Design the port half of a snap shackle that an underwater vehicle pushes over a ring of 6 to 12 mm bar. It covers and guides a sprung pawl. Datum: the entry slot's centre line, on the flat steel bridge that the jaw sits on; x port, y forward from a line 3 mm behind the bridge's rear edge, mm.

The bridge has M3 threads at (37, 33) and (47, 47). Two 4 mm pins stand 7 mm out of it: the pawl's pivot at (21, 91) and its stop at (15.5, 80.3). The pawl is 4.8 thick. Shut, it lies between y = 71 and 98 and reaches the centre line; it swings 26 degrees inwards. Its spring, 4.5 across, lies along x from 21 to 39 at y = 76 and needs a seat at the outer end.

A clumsy approach puts 70 N on the mouth. Fresh and sea water, no lubrication. One a year; a separate half faces it across the slot.

The pawl slides against this piece wet and without grease, so I use acetal, milled from 8 mm plate.

The slot's side stands 6.5 mm from the centre line. With the opposite half that makes 13 mm, enough for the 12 mm bar. Ahead of it the edge slants outwards to lead the bar in.

A pocket 5 mm deep in the underside houses pawl and spring, with 0.2 mm of play over the pawl and a 3 mm roof. It is open towards the slot and runs back far enough for the pawl's full swing. The spring lies in a 5 mm channel that ends in a square seat; small reliefs in its corners let the cutter leave that seat flat.

Both pins enter 4.2 mm blind holes 7.2 mm deep, so they are held above and below the pawl, and they steady the front of the jaw when the mouth is hit. Two 3.4 mm holes take the screws behind the pocket.

CAD program (build123d, mm):

```python
"""Port jaw. It sits on the bridge at z = 0. Here y points aft: the brief's y forward is -y in the solid."""

import math
from build123d import *

UP = (Align.CENTER, Align.CENTER, Align.MIN)
CLEAR = {2: 2.4, 3: 3.4, 4: 4.5, 5: 5.5, 6: 6.6}
BRIDGE_T = 4
JAW_T = 8
JAW_SCREWS = [(37, 33), (47, 47)]
JAW_HOLE_D = 10
THROAT = 6.5
JAW_OUTLINE = [(21, 24, 3), (45, 22, 5), (61, 45, 8), (54, 76, 6), (24, 104, 1.5), (THROAT, 93, 4), (THROAT, 64, 8), (18, 48, 8)]
PIVOT = (21, 91)
STOP_OFF = 12
STOP_TURN = 243
DOWEL = 4
DOWEL_L = 10
DOWEL_SUNK = 1
STOP_PIN = (PIVOT[0] + STOP_OFF * math.cos(math.radians(STOP_TURN)), PIVOT[1] + STOP_OFF * math.sin(math.radians(STOP_TURN)))
PAWL_SPRING = {"wire": 0.5, "outer": 4.5, "active_coils": 14, "free_length": 21, "fitted_length": 18}
POCKET_T = 5
SPRING_END = PIVOT[0] + PAWL_SPRING["fitted_length"]
POCKET_OUTLINE = [(0, 61, 2), (16, 61, 4), (32, 70, 2), (32, 73.5, 0.5), (SPRING_END - 3.4, 73.5, 0.5), (SPRING_END - 3.4, 70.5, 1.6), (SPRING_END, 70.5, 1.6), (SPRING_END, 81.5, 1.6),
                  (SPRING_END - 3.4, 81.5, 1.6), (SPRING_END - 3.4, 78.5, 0.5), (32, 78.5, 0.5), (31, 90, 6), (16, 108, 2), (0, 108, 2)]


def outline(corners):
    """A face through (x, y, r) corners, each rounded to r; a negative r is a chamfer."""
    ends = []
    for before, (x, y, *r), after in zip(corners[-1:] + corners, corners, corners[1:] + corners[:1]):
        at, r = Vector(x, y), r[0] if r else 0
        a, b = (Vector(*before[:2]) - at).normalized(), (Vector(*after[:2]) - at).normalized()
        half = math.radians(a.get_angle(b)) / 2
        back = r / math.tan(half) if r > 0 else -r
        ends.append((at + a * back, at + (a + b).normalized() * (r / math.sin(half) - r), at + b * back, r))
    edges = []
    for (start, middle, end, r), following in zip(ends, ends[1:] + ends[:1]):
        if r:
            edges.append(Edge.make_three_point_arc(start, middle, end) if r > 0 else Edge.make_line(start, end))
        edges.append(Edge.make_line(end, following[0]))
    face = Face(Wire(edges))
    return face if face.normal_at().Z > 0 else -face


def ahead(corners):
    """Turns places given with y forward into the solid's own x and y, where y points aft."""
    return [(x, -u, *rest) for x, u, *rest in corners]


def jaw_pocket(side):
    """The room for pawl and spring, in a jaw's underside."""
    return outline(ahead([(side * x, *rest) for x, *rest in POCKET_OUTLINE]))


def jaw(side, *holes):
    def placed(corners):
        return ahead([(side * x, *rest) for x, *rest in corners])

    with BuildPart() as part:
        with BuildSketch():
            add(outline(placed(JAW_OUTLINE)))
            for place, d in (*((p, CLEAR[3]) for p in placed(JAW_SCREWS)), *((p, JAW_HOLE_D) for p in placed(holes))):
                with Locations(place):
                    Circle(d / 2, mode=Mode.SUBTRACT)
        extrude(amount=JAW_T)
        extrude(jaw_pocket(side), POCKET_T, mode=Mode.SUBTRACT)
        with Locations(*placed([PIVOT, STOP_PIN])):
            Cylinder(DOWEL / 2 + 0.1, DOWEL_SUNK + DOWEL_L - BRIDGE_T + 0.2, align=UP, mode=Mode.SUBTRACT)
    return part.part


result = jaw(1)
```
